The lock on a drone's folding arm pulls through an M5 screw. The inner end of this screw needs a cross-pin to hold it and let it swing.

Datum is the screw's axis, which meets the pin's axis at mid-height. The pin turns in a vertical 9 mm bore through a cast aluminium lug 36 mm high. The bore is open in the middle for about 3 mm above and below the datum, where the screw passes.

The screw pulls with 1.7 kN across the pin whenever the arm is locked. Unlocked, it swings 36° by hand and should stay where it is left rather than flop about. The pin goes in from above before the screw does. Grease is allowed; washing and fertiliser are certain. Quantity: 9,000 a year.

The pin is a short beam with its worst load at its weakest place, where the screw's hole crosses it. I estimate 350 MPa there, which would bend a soft stainless steel. Hardened 420 carries it and resists fertiliser well enough under grease.

It is turned to 8.95 mm for the 9 mm bore and is 36 mm long, so it fills the lug and bears on the metal above and below the gap. Both ends have 0.5 mm chamfers.

An M5 thread runs right through the middle, so the screw can be set deeper or shallower. Its length is nearly the pin's diameter, about 1.8 times the thread's.

Friction comes from an O-ring, 6.5 × 1.5, in a 2 mm groove. The groove's floor is 6.5 mm across, which squeezes the cord from 1.5 to 1.25 mm in the bore. It lies 14.5 mm from the middle, where there is little bending.

CAD program (build123d, mm):

```python
"""Link barrel."""

from build123d import *

BARREL_D = 9
BARREL_H = 18
BARREL_FIT, BARREL_LEAD = BARREL_D - 0.05, 0.5
DRAG_GROOVE, DRAG_Z = (6.5, 2), (14.5, 10.5)    # an O-ring 6.5 x 1.5 holds the greased pin, and with it the screw, where it is put; the second height is for another pin
LINK_D = 5
CHEEK_H = 13.5
STOP_END = 19.5
BASE = (Align.CENTER, Align.CENTER, Align.MIN)


def ring(outside, bore, height):
    with BuildPart() as body:
        Cylinder(outside / 2, height, align=BASE)
        Hole(bore / 2)
    return body.part


def barrel_blank(low, high, groove):
    with BuildPart() as barrel:
        with Locations((0, 0, low)):
            Cylinder(BARREL_FIT / 2, high - low, align=BASE)
        chamfer(barrel.edges().filter_by(GeomType.CIRCLE), BARREL_LEAD)
        with Locations((0, 0, groove - DRAG_GROOVE[1] / 2)):
            add(ring(BARREL_D + 1, *DRAG_GROOVE), mode=Mode.SUBTRACT)
    return barrel.part


BARRELS = {"link": (-BARREL_H, BARREL_H, DRAG_Z[0]), "lever": (-CHEEK_H, STOP_END, DRAG_Z[1])}

with BuildPart() as barrel:
    add(barrel_blank(*BARRELS["link"]))
    Cylinder(LINK_D / 2, BARREL_D + 1, rotation=(0, 90, 0), mode=Mode.SUBTRACT)

result = barrel.part
```
